A hollow shaft, 3,000 a year, joins motor, gear and brake in a robot joint and turns at 3,030 rpm round a 16 mm cable tube. Measured from its gear end, it carries a 30 x 7 mm ball bearing at 0 to 7 mm, the gear's keyed 32 mm hub from 7 to 22.5, a second such bearing at 31.5 to 38.5 that takes thrust both ways, a seal for a 30 mm shaft at 40.8 to 44.8, and a bonded rotor with a 29 mm bore at 46 to 77. Beyond, it passes a brake disc with a 25 mm hole, then holds a pressed-on ratchet with a 22 mm bore at 97.7 to 99.7 and an encoder ring of the same bore, whose disc rests on the end at 103.7. The motor peaks at 2.5 N m; in a hard catch the ratchet may slip on its seat, at 6 to 27 N m.

Everything threads on from one end or the other, so the diameters step down from a 33.6 mm collar between the gear's hub and the rear bearing. That collar takes the bearing's thrust one way, and a snap ring in a groove at 38.5 mm takes it the other.

I turn the shaft from 42CrMo4 bar. The seal's track is induction hardened and ground to 29.95 mm, so that the rear bearing slides clear over it to its 30.008 mm seat. A 3 mm keyseat, 1.8 deep, drives the gear. Even the 27 N m at which the ratchet slips puts only 1.7 kN on the key, or about 77 MPa of shear in a key 8 mm long.

The bore is 23 mm under bearings and rotor, to save mass, and narrows to 17.5 mm where the outside shrinks for the brake. That still leaves about 0.75 mm round the cable tube. The thinnest wall, 1.75 mm, is under the retaining-ring groove behind the ratchet. The ratchet's seat is ground 0.044 mm over 22 for its press fit.

The model, in FreeCAD:

```python
"""Large motor shaft, along Z. z counts from the joint's output face, so the shaft's gear end lies at z = 9.5."""

import math
import FreeCAD as App
import Part
from FreeCAD import Vector

SLIP = 0.02  # radial play of pilots and bonded seats
EDGE = 0.3


class Large:
    """Joints 1 to 3."""

    out = 79.2  # output face
    gear_end = 48
    cam_end = 32
    journal, bearing_at = 15, 9.5  # bearings 6806
    track = 15  # seal 30 x 37 x 4
    stack, rotor_seat = (57, 85), 14.5  # motor 85 x 28
    shaft_bore = 11.5  # under the bearings and the rotor
    deck = 19


BEARING_WIDTH = 7
SEAL_WIDTH = 4
SHAFT_RING = (1.2, 0.5, 1.5)
SEAL_AT, TRACK_RELIEF, TRACK_LEAD_IN = 2.3, 0.025, (0.2, 0.7)  # the seal's track is hardened and ground within h11, and a bearing passes clear over it
JOURNAL_GRIP, COLLAR = 0.004, 1.8  # bearing seats k5
SHAFT_BORE, BRAKE_JOURNAL, RATCHET_SEAT, CLIP_GROOVE = 8.75, 12, 11, 10.5
RATCHET_GRIP = 0.022  # the ratchet's press fit, H6/s5, holds 6 to 27 N m; in a catch at speed it slips until the brake disc has come up to speed
SHAFT_KEY, SHAFT_KEY_LENGTH, KEYSEAT_DEPTH = 3, 8, 1.8  # DIN 6885 A
PLATE = 1.5
STANDOFFS = (16, 8)
RATCHET_AT = 9
RATCHET = 2
CLIP = 1.2
RING_DISC = 1.2
RING_GAP = 1.3  # from a ring to the board: 0.9 of chip and 0.4 of air
ENCODER_AT = PLATE + STANDOFFS[0]
SHAFT_END = ENCODER_AT - RING_GAP - RING_DISC
X = Vector(1, 0, 0)
Z = Vector(0, 0, 1)


def turned(points):
    """A solid of revolution about Z through corners (radius, z)."""
    profile = Part.makePolygon([Vector(r, 0, z) for r, z in [*points, points[0]]])
    return Part.Face(profile).revolve(Vector(0, 0, 0), Z, 360)


def ring(inner, outer, low, high):
    return turned([(inner, low), (outer, low), (outer, high), (inner, high)])


def drill_point(d, angle=140):
    return d / 2 / math.tan(math.radians(angle / 2))


def shaft_ring_groove():
    """In the small joints the motor shaft's foot takes this ring's place."""
    thickness, depth, _ = SHAFT_RING
    return Large.journal - depth, Large.journal + 0.1, Large.gear_end, Large.gear_end + thickness + 0.05


def deck_height(s):
    return s.out + s.deck


def rotor_span(s):
    return s.gear_end + SEAL_AT + SEAL_WIDTH + 1.2, s.stack[1] + 1.5


def shaft_steps(s):
    """Radius, lower and upper end of each step."""
    (low, high), deck, journal = rotor_span(s), deck_height(s), s.journal + JOURNAL_GRIP
    steps = {
        "front journal": (journal, s.bearing_at + BEARING_WIDTH),
        "cam seat": (s.journal + 1 - SLIP, s.cam_end),
        "collar": (s.journal + COLLAR, s.gear_end - BEARING_WIDTH),
        "rear journal": (journal, s.gear_end + 0.6),
        "track": (s.track - TRACK_RELIEF, low),
        "rotor seat": (s.rotor_seat - SLIP, high + 2),
        "brake journal": (BRAKE_JOURNAL - SLIP, deck + RATCHET_AT),
        "ratchet seat": (RATCHET_SEAT + RATCHET_GRIP, deck + RATCHET_AT + RATCHET + CLIP / 2),
        "ring seat": (RATCHET_SEAT - SLIP, deck + SHAFT_END),
    }
    starts = [s.bearing_at, *(end for _, end in steps.values())]
    return {name: (radius, start, end) for (name, (radius, end)), start in zip(steps.items(), starts)}


def step_corners(name, radius, low, high):
    """With a lead-in on the end from which its part comes, save on the collar, the rear journal and the ratchet's seat."""
    deep, long = TRACK_LEAD_IN if name == "track" else (EDGE, EDGE)
    if name in ("front journal", "cam seat"):
        return [(radius - deep, low), (radius, low + long), (radius, high)]
    if name in ("collar", "rear journal", "ratchet seat"):
        return [(radius, low), (radius, high)]
    return [(radius, low), (radius, high - long), (radius - deep, high)]


def shaft_bore_profile(s):
    """Corners of the wide bore, from the gear's end."""
    return [(s.shaft_bore, s.bearing_at), (s.shaft_bore, s.stack[1]), (SHAFT_BORE, s.stack[1] + drill_point(2 * (s.shaft_bore - SHAFT_BORE)))]


def keyseat():
    x = Large.journal + 1 - KEYSEAT_DEPTH
    z = (Large.bearing_at + BEARING_WIDTH + Large.cam_end) / 2 + 0.4
    r, end = SHAFT_KEY / 2, SHAFT_KEY_LENGTH / 2
    low, high = z - end + r, z + end - r
    a, b = Vector(x, -r, low), Vector(x, r, low)
    c, d = Vector(x, r, high), Vector(x, -r, high)
    edges = [
        Part.Arc(a, Vector(x, 0, z - end), b).toShape(),
        Part.LineSegment(b, c).toShape(),
        Part.Arc(c, Vector(x, 0, z + end), d).toShape(),
        Part.LineSegment(d, a).toShape(),
    ]
    return Part.Face(Part.Wire(edges)).extrude(X * 4)


def clip_groove(s):
    low = deck_height(s) + RATCHET_AT + RATCHET
    return CLIP_GROOVE, BRAKE_JOURNAL, low, low + CLIP + 0.1


s = Large

corners = [corner for name, sizes in shaft_steps(s).items() for corner in step_corners(name, *sizes)]
part = turned([*corners, (SHAFT_BORE, corners[-1][1]), *reversed(shaft_bore_profile(s))])
part = part.cut(ring(*clip_groove(s)))
part = part.cut(ring(*shaft_ring_groove()))
part = part.cut(keyseat())

result = part
Part.show(result)
```
